This hollow shaft carries a robot wrist's bend drive through the forearm. Measure from the rear face of its driving gear. The gear's 25 mm bore runs from 12 to 26 mm. A 25 × 47 × 8 bearing sits at 28 to 36, and a 25 × 62 × 17 bearing at 786 to 803. A mitre gear with a 25 mm bore follows, usable up to 821. Both gears are pressed on, with keyways 6 mm wide. The shaft turns inside a tube of 33 mm bore. Inside it runs another shaft, 15 mm over its sleeves and 1.4 kg a metre. Two bearings of 18 mm outside diameter steady that shaft at 211 to 215 and 616 to 620, and must slide lengthwise. Peak torque is 19 N m, speed 2,250 rpm. 150 a year, running in grease.

Torque is no problem: 19 N m gives under 10 MPa in the tube. Whirling and room decide the section.

Drawn C45 tube, 27 mm outside and 17 mm inside, leaves 3 mm to the tube around it and 1 mm to the sleeves within. Between its bearings it whirls at about 5,400 rpm with the inner shaft's weight added, over twice its speed.

The shaft is 808 mm long. Both ends are turned to 25 mm, and the steps up to 27 mm locate the two bearings, the front one through a ring. From each end the bore is reamed to 18.04 mm for 210 mm, which takes in both steady bearings and lets them slide.

The key seats run out at the ends and are only 2.2 mm deep, for low keys. That still leaves just 1.3 mm of wall above the reamed bore, the shaft's thinnest place.

The steps are only 1 mm high, so their edges stay square and are just deburred. The 47 mm bearing needs a shoulder of 27 mm, and a 0.5 mm chamfer would end the flat at 26 mm. Only the shaft's two ends are chamfered, by 0.7 mm, to lead the pressed gears on.

The 62 mm bearing, with its corners of 1.1 mm or more, needs a shoulder of 32 mm, 5 mm more than the tube has. The front step therefore stands 2 mm behind it, at 784 mm, and a ground ring 25 × 32 × 2 fills the gap. The ring is a separate piece, asked of the wrist's designer, and goes on before the bearing.

CAD program (build123d, mm):

```python
"""Bend shaft. z is measured from the wrist motors' flanges; the driving gear's rear face is at z = 40."""

from collections import defaultdict
from dataclasses import dataclass
from build123d import *

FOREARM_LENGTH = 1016
MOTOR_FACE = 115  # from the elbow's axis along the forearm to the wrist motors' flanges
PRESS, TIGHT, SLIP, PLAY = 0.03, 0.01, 0.02, 0.04  # on the diameter: pressed parts; bearing seats; keyed gears; parts that slide together
WRIST_STATION = FOREARM_LENGTH - MOTOR_FACE
X = Vector(1, 0, 0)
Z = Vector(0, 0, 1)
PITCH = {3: 0.5, 4: 0.7, 5: 0.8, 6: 1, 8: 1.25, 10: 1.5, 12: 1.75, 14: 1.5, 16: 2, 20: 2.5}  # M14 is a fine thread
ON_BASE = (Align.CENTER, Align.CENTER, Align.MIN)


@dataclass(frozen=True)
class Drilling:
    kind: str  # drill, tap, ream, or seat (a flat-bottomed counterbore)
    at: Vector
    way: Vector
    d: float
    depth: float
    through: bool = False
    fine: float = 0  # the pitch of a fine thread

    @property
    def pitch(self):
        return self.fine or PITCH[self.d]


def outline(points, radius=0, plane=Plane.XY):
    with BuildSketch(plane) as sketch:
        turn = sum(a[0] * b[1] - b[0] * a[1] for a, b in zip(points, [*points[1:], points[0]]))
        Polygon(*(points if turn > 0 else points[::-1]), align=None)
        if radius:
            fillet(sketch.vertices(), radius)
    return sketch.sketch


def turned(profile, plane=Plane.XY, mode=Mode.ADD):
    """A profile of (radius, z) revolved about the plane's normal."""
    through_axis = Plane(plane.origin, x_dir=plane.x_dir, z_dir=-plane.y_dir)
    revolve(outline(profile, plane=through_axis), Axis(plane.origin, plane.z_dir), mode=mode)


def drill(holes):
    sizes = defaultdict(list)
    for h in holes:
        mouth = Plane(h.at - h.way, z_dir=h.way)
        sizes[h.d, h.depth + 1 + h.through].append(mouth)
        if h.kind == "tap" and not h.through:
            sizes[h.d - h.pitch, h.depth + 1 + 2 * h.pitch].append(mouth)
    for (d, depth), mouths in sizes.items():
        with Locations(*mouths):
            Cylinder(d / 2, depth, align=ON_BASE, mode=Mode.SUBTRACT)


def steps(*sizes, lead=0.5, inside=False):
    """The (radius, z) line of a stepped shaft or bore from z, d, z, d, ... z, with a lead-in on each open corner."""
    zs, radii, line = sizes[::2], [d / 2 for d in sizes[1::2]], []
    back = lead if inside else -lead
    for k, r in enumerate(radii):
        free = [not 0 <= n < len(radii) or (radii[n] - r) / back > 1.5 for n in (k - 1, k + 1)]
        line += [(r + back, zs[k]), (r, zs[k] + lead)] if free[0] else [(r, zs[k])]
        line += [(r, zs[k + 1] - lead), (r + back, zs[k + 1])] if free[1] else [(r, zs[k + 1])]
    return line


@dataclass(frozen=True)
class Round:
    """A turned shape: its outside and its bore, each rising in z."""
    outer: list
    inner: list = None

    def profile(self):
        return self.outer + (self.inner or [(0, self.outer[0][1]), (0, self.outer[-1][1])])[::-1]


KEYS = {12: (4, 1.5, 2.5), 14: (5, 2, 3), 24: (8, 3, 4), 25: (6, 1.8, 2.2), 32: (10, 3, 5), 40: (6, 1.8, 2.2)}
KEY_LENGTH, KEY_ROOM = {12: 14, 25: 12, 40: 12}, 0.3


def key(shaft, z, length, mode=Mode.ADD):
    """A round-ended key on the +X side of a shaft."""
    width, over, deep = KEYS[shaft]
    with BuildSketch(Plane((shaft / 2 - deep, 0, z), x_dir=Z, z_dir=X)) as sketch:
        SlotOverall(length, width)
    extrude(sketch.sketch, deep + over + KEY_ROOM * (mode == Mode.SUBTRACT), mode=mode)


def key_seat(shaft, z):
    key(shaft, z, KEY_LENGTH[shaft] + KEYS[shaft][0], Mode.SUBTRACT)


@dataclass(frozen=True)
class Gear:
    """A spur gear with a tooth on +X, its teeth from z = start to end."""
    module: float
    teeth: int
    start: float
    end: float
    inner: list
    shaft: int = 0  # the keyed shaft that it sits on
    hub: float = 0  # diameter from z = 0 to the teeth
    nose: float = 0  # length of a journal beyond the teeth
    thinned: float = 0.06  # each tooth, in modules

    @property
    def backlash(self):
        return self.thinned * self.module

    @property
    def length(self):
        return self.end + self.nose

    def journal(self):
        r = (BEARINGS[6905][0] - TIGHT) / 2
        return [(r, self.end), (r, self.length - 1), (r - 1, self.length)] if self.nose else []

    def blank(self):
        tip = self.module * (self.teeth + 2)
        return Round(steps(*((0, self.hub) if self.hub else ()), self.start, tip, self.end, lead=0.1) + self.journal(), self.inner)


BEARINGS = {6001: (12, 28, 8), 6201: (12, 32, 10), 6305: (25, 62, 17), 6701: (12, 18, 4), 6809: (45, 58, 7), 6905: (25, 42, 9), 6908: (40, 62, 12), 16005: (25, 47, 8)}
WRIST_MODULE = 1.5
BEND_GEAR_Z = 40
ROLL_GEAR_Z = 68
FLOAT = 2
BEND_POCKET = BEARINGS[6201][2] + FLOAT
BEND_GEAR = Gear(WRIST_MODULE, 57, 0, 26, steps(0, BEARINGS[6201][1] + SLIP, BEND_POCKET, 25 - PRESS, 26, inside=True), 25)
SHIM = 1


@dataclass(frozen=True)
class Mitre:
    """Its faces are measured from the cones' apex."""
    teeth: int
    bore: int
    hub: float
    front: float
    back: float


LARGE_MITRE, SMALL_MITRE = Mitre(28, 25, 40, 24.5, 58), Mitre(20, 12, 22, 16, 31)
STUB_BEARING = (SMALL_MITRE.back + SHIM, SMALL_MITRE.back + SHIM + BEARINGS[6001][2])
NECK_BEARING_Z = WRIST_STATION - LARGE_MITRE.back - BEARINGS[6305][2]
NOSE_BEARING_Z = WRIST_STATION - STUB_BEARING[1]
TUBE_END, HUB_KEY = NOSE_BEARING_Z - 1, LARGE_MITRE.back - 10
BEND_TUBE = (27, 17)
NECK_RING = 2  # width of the ring, 25 x 32, between the front step and the neck bearing
# A lead of 0.7 chamfers the ends only: the steps, 1 high, stay square, so that their flats reach 27
BEND_SHAFT = Round(steps(BEND_GEAR_Z + BEND_POCKET, BEND_GEAR.shaft + TIGHT, ROLL_GEAR_Z + BEARINGS[16005][2], BEND_TUBE[0], NECK_BEARING_Z - NECK_RING, LARGE_MITRE.bore + TIGHT, TUBE_END, lead=0.7),
                   [(BEND_TUBE[1] / 2, z) for z in (BEND_GEAR_Z + BEND_POCKET, TUBE_END)])
STEADY_SEAT = 210
BEND_SHAFT_HOLES = [Drilling("ream", Z * z, way, BEARINGS[6701][1] + PLAY, STEADY_SEAT) for (_, z), way in zip(BEND_SHAFT.inner, (Z, -Z))]
BEND_KEYS = (BEND_GEAR_Z + 18.5, WRIST_STATION - HUB_KEY)
shape = BEND_SHAFT
size = 25
keys = BEND_KEYS
holes = BEND_SHAFT_HOLES

with BuildPart() as part:
    turned(shape.profile())
    for z in keys:
        key_seat(size, z)
    drill(holes)

result = part.part
```
